- Closes the top of a mast and carries the idler of a lift belt that runs beside it.
- Datum: centre of the mast's end face; x towards the belt, z up.
- The mast end measures 60 (x) by 30 mm, with M8 threads at x = ±15, y = 0.
- Two upright cheeks, 8 mm thick, hang below the plate from x = 31 to 77. Their outer faces are at y = -24 and y = 16.
- The cheeks have M3 threads in their top edges at x = 47 and 61, y = -19 and 11.
- The belt pulls straight down at x = 54, y = -4, with 960 N at worst.
- Nothing, screw heads included, may stand more than 10 mm above the mast.
- 300 a year, indoors.

The belt hangs outside the mast, so this plate is a short cantilever. Beyond the mast's edge the lever is 54 - 30 = 24 mm, which makes 23 N m.

I take 6061-T6, 8 mm thick and 40 mm wide, just covering both cheeks. That gives 54 MPa at the mast's edge. Across the countersinks, even if the far M8 screw alone held the plate down, it is at most 65 MPa, a quarter of the yield strength.

All six screws are countersunk from above, so the top stays flush at 8 mm. The four M3 screws carry the belt's pull in tension, 240 N each. The plate is milled flat from bar, 107 mm long, with a shallow notch in its outer end.

The model, in OpenSCAD:

```openscad
// Top plate.

$fn = 96;
eps = 0.01;

CLEAR = [[3, 3.4], [8, 9]];
MAST_W = 60;
SLOT_X = 15;
MAST_EDGE = MAST_W / 2;
TOP_T = 8;
CORES = [[-SLOT_X, 0], [SLOT_X, 0]];
BELT_X = 54;
BELT_Y = -4;
CHEEK_W = 46;
CHEEK_T = 8;
CHEEK_GAP = 24;
TOP_NOTCH = [7, 22];
CHEEK_SCREWS = [-7, 7];

end = BELT_X + CHEEK_W / 2;
width = CHEEK_GAP + 2 * CHEEK_T;


// The corners of a rectangular pattern.
function grid(u, v, at = [0, 0]) =
    [for (a = [-1, 1], b = [-1, 1]) at + [a * u / 2, b * v / 2]];

module pad(size, radius, height) {
    linear_extrude(height)
        offset(r = radius)
            square(size - 2 * [radius, radius], center = true);
}

// Screw hole down from z = 0, with its countersink at the top.
module countersunk(size, through) {
    d = 2.24 * size;  // ISO 10642
    depth = 0.62 * size;
    translate([0, 0, -through - eps])
        cylinder(d = lookup(size, CLEAR), h = through + 2 * eps);
    translate([0, 0, -depth])
        cylinder(r1 = d / 2 - depth, r2 = d / 2 + eps, h = depth + eps);
}


difference() {
    translate([(end - MAST_EDGE) / 2, BELT_Y, 0])
        pad([end + MAST_EDGE, width], 2, TOP_T);

    translate([end, BELT_Y, -eps])
        pad([2 * TOP_NOTCH[0], TOP_NOTCH[1]], 6.5, TOP_T + 2 * eps);

    for (spot = CORES)
        translate([spot[0], spot[1], TOP_T])
            countersunk(8, TOP_T);

    for (spot = grid(2 * CHEEK_SCREWS[1], CHEEK_GAP + CHEEK_T - 2, [BELT_X, BELT_Y]))
        translate([spot[0], spot[1], TOP_T])
            countersunk(3, TOP_T);
}
```
